- Connects a vacuum gripper to a robot's tool flange. After removal the gripper must return to the same centre and angle.
- Robot side, ISO 9409-1-40-4-M6: a spigot 50 h8, 6 mm high; four M6 threads, 14 deep, on a 40 mm circle at 45°; a 6 H7 dowel hole, 8.5 deep, on that circle at 0°.
- Gripper side: an acrylic plate, 9.5 mm thick, with a 20 mm hole in the middle and a 6 mm dowel hole in line with the flange's. The M6 screws come through it in steel sleeves, 9.5 mm across.
- The dowel is 28 mm long and must come away with the gripper.
- Load 120 N, up to 120 mm from the flange.
- Dry factory air. 200 a year.

Acrylic would crack or wear if it were fitted straight onto the flange's spigot, so a metal disc takes the fits on both sides. Aluminium 6061 is light at the end of the arm. All the fits are round, so the disc is turned from bar, and the mill only drills and reams it.

Toward the robot, a recess of 50.05 mm and 3 deep goes over the spigot. It is slightly loose, so that the dowel finds its hole. Toward the plate, a pilot of 19.96 mm and 6 high centres the acrylic.

The dowel is pressed into a 5.98 mm hole here and slides in the flange, so it comes off with the gripper. For that it must be ground to h6, 5.992 to 6.000 mm: the common m6 dowel can be 0.012 mm too big for the flange's H7 hole, and would jam there. The disc is 12 mm thick, which leaves 8 mm of the 28 mm dowel for each neighbour. At 60 mm across, it leaves a 5 mm rim round the recess. Four 6.6 mm holes let the M6 screws through, and the steel sleeves bear on its face. A 12 mm bore runs through the middle.

The part in CadQuery (millimetres):

```python
"""Gripper mount."""

import cadquery as cq

CLEAR = {6: 6.6}  # ISO 273, medium
FIT = 0.04  # a pilot is this much under its bore
PRESS = 0.02  # interference of dowels, bearing rings and hubs

TOOL_SPIGOT = (50, 6)
TOOL_CIRCLE = 40
MOUNT_D, MOUNT_L, MOUNT_SKIRT, MOUNT_SPIGOT, MOUNT_BORE, TOOL_DOWEL = 60, 12, 3, (20, 6), 12, (6, 28)
MOUNT_RECESS = TOOL_SPIGOT[0] + 0.05  # easy on the flange's spigot, so that the dowel finds its hole
EDGE = 0.5

# Flange, spigot, bore and recess
mount = (
    cq.Workplane("XY", origin=(0, 0, -MOUNT_SKIRT))
    .circle(MOUNT_D / 2)
    .extrude(MOUNT_SKIRT + MOUNT_L)
    .faces(">Z")
    .edges()
    .chamfer(EDGE)
    .faces(">Z")
    .workplane()
    .circle((MOUNT_SPIGOT[0] - FIT) / 2)
    .extrude(MOUNT_SPIGOT[1])
    .faces(">Z")
    .workplane()
    .hole(MOUNT_BORE)
    .faces("<Z")
    .workplane()
    .circle(MOUNT_RECESS / 2)
    .cutBlind(-MOUNT_SKIRT)
    .faces("<Z or >Z")
    .edges()
    .chamfer(EDGE)
)

# Screw holes and the dowel's hole
result = (
    mount.copyWorkplane(cq.Workplane("XY", origin=(0, 0, MOUNT_L)))
    .polarArray(TOOL_CIRCLE / 2, 45, 360, 4)
    .hole(CLEAR[6])
    .pushPoints([(TOOL_CIRCLE / 2, 0)])
    .hole(TOOL_DOWEL[0] - PRESS)
)
```
